- Keeps a drone's battery pack from lifting or sliding in its tray, yet lets it be pulled out by hand.
- Each of the two packs weighs 0.66 kg and is 33 wide with a flat underside; a hard landing or a tumble loads it with 3 g.
- The tray's floor is 34.6 wide. Measured from the tray's middle along its length, the floor is whole between 14.8 and 52.5, on both sides; elsewhere it has holes for screw heads.
- Between tray and pack there is 2 of height for the fastening.
- Packs are changed several times a day, in dust and dew.
- 40 craft a year.

A pack pulls with 0.66 × 9.81 × 3 = 19 N. Hook-and-loop tape holds that, lets go by hand and needs no tool. Hook tape is bonded to the tray and loop tape to the pack, each 1 mm thick, which fills the 2 mm of height.

Each pad is 32 × 34 mm. The width stays half a millimetre inside the pack's edges. The length fits the whole part of the floor with nearly 2 mm to spare at each end, so no pad bridges a hole.

Two pairs under a pack give 2 × 32 × 34 = 2,176 mm². At 0.045 N/mm² they hold about 100 N, five times the load, which leaves something for dust and wear.

The pads are laser-cut, all eight from one outline. Their corners are rounded to 3 mm, so that they are slower to peel.

The model, in CadQuery:

```python
"""Pack pad. The origin is the middle of its underside; the pads' middles lie 33.5 to either side of the tray's middle, along its length."""

import cadquery as cq

PACK_W = 33
PACK_R = 3
PACK_PAD_T = 1
PACK_PAD_L = 34

width = PACK_W - 1
length = PACK_PAD_L
radius = PACK_R
thickness = PACK_PAD_T

result = (
    cq.Workplane("XY")
    .rect(width, length)
    .extrude(thickness)
    .edges("|Z")
    .fillet(radius)
)
```
